Seven loose steel ballast plates, 12 mm thick and 19 kg each, ride in the back of a small electric lifting machine, and this part holds them upright while adding as much weight of its own as it can. Measured from the deck's top and the centre line, it stands astride a welded well 400 mm wide whose steering neck reaches 178 mm high, hoses cross 425 mm up, the enclosure's sides are 398 mm out, and the castor guides, 307 to 383 mm out and 185 mm high, must stay reachable from behind. The plates' four M12 bolts lie 250 mm either side of centre, 68 and 348 mm up; the machine gets knocked about on hire, and we build 150 a year.

The plates weigh 136 kg together, so their support has to belong to the chassis. I make it an eighth plate: 12 mm S235, laser-cut, welded to the deck and the well. It adds nearly 20 kg.

The shape is a portal. Two legs stand beside the well and end 304 mm out, which leaves the castor guides open. Above 193 mm, clear of the steering neck, it widens to 385 mm each side and rises to 413 mm, below the hoses. Four 14 mm holes take the M12 bolts with room for the stack's errors.

A 400 mm opening wouldn't drop over a 400 mm well. It is 401: one leg lies against the well and locates the wall, and the other is welded across the 1 mm gap.

The model, in build123d:

```python
"""Ballast wall. The last plate is welded to the deck and the well, and the others are bolted to it.

Drawn as seen from behind, across from the centre line and up from the floor, so the deck's top lies at DECK_Z = 192.
"""

from build123d import *

LEG_TOP = 184
DECK_T = 8
DECK_Z = LEG_TOP + DECK_T
WELL_HALF = 200
BALLAST_T = 12
BALLAST_HALF = 385
BALLAST_LEG = (208, 304)
BALLAST_ARCH = 385
BALLAST_TOP = 605
BALLAST_WALL_GAP = 1  # one leg of the wall lies against the well and locates it; the other is welded across this root gap
BALLAST_HOLES = [(s * 250, z) for s in (-1, 1) for z in (260, 540)]
CUT = Mode.SUBTRACT


def outline(*corners):
    """In a sketch: a polygon; a corner (x, y, r) is rounded."""
    Polygon(*[c[:2] for c in corners], align=None)
    for c in corners:
        if len(c) > 2:
            fillet(vertices().sort_by_distance((c[0], c[1], 0))[0], c[2])


def holes(d, *centres):
    with Locations(*centres):
        Circle(d / 2, mode=CUT)


def plate(t):
    """The pending sketch as a plate about its middle plane."""
    extrude(amount=t / 2, both=True)


inner = WELL_HALF
gap = BALLAST_WALL_GAP

outside = [(BALLAST_LEG[1], DECK_Z), (BALLAST_LEG[1], BALLAST_ARCH, 8), (BALLAST_HALF, BALLAST_ARCH, 10), (BALLAST_HALF, BALLAST_TOP, 10)]
half, other = ([(y, BALLAST_ARCH, 8), (y, DECK_Z), *outside] for y in (inner, inner + gap))
with BuildPart() as p:
    with BuildSketch():
        outline(*half, *[(-y, *rest) for y, *rest in other[::-1]])
        holes(14, *BALLAST_HOLES)
    plate(BALLAST_T)

result = p.part
```
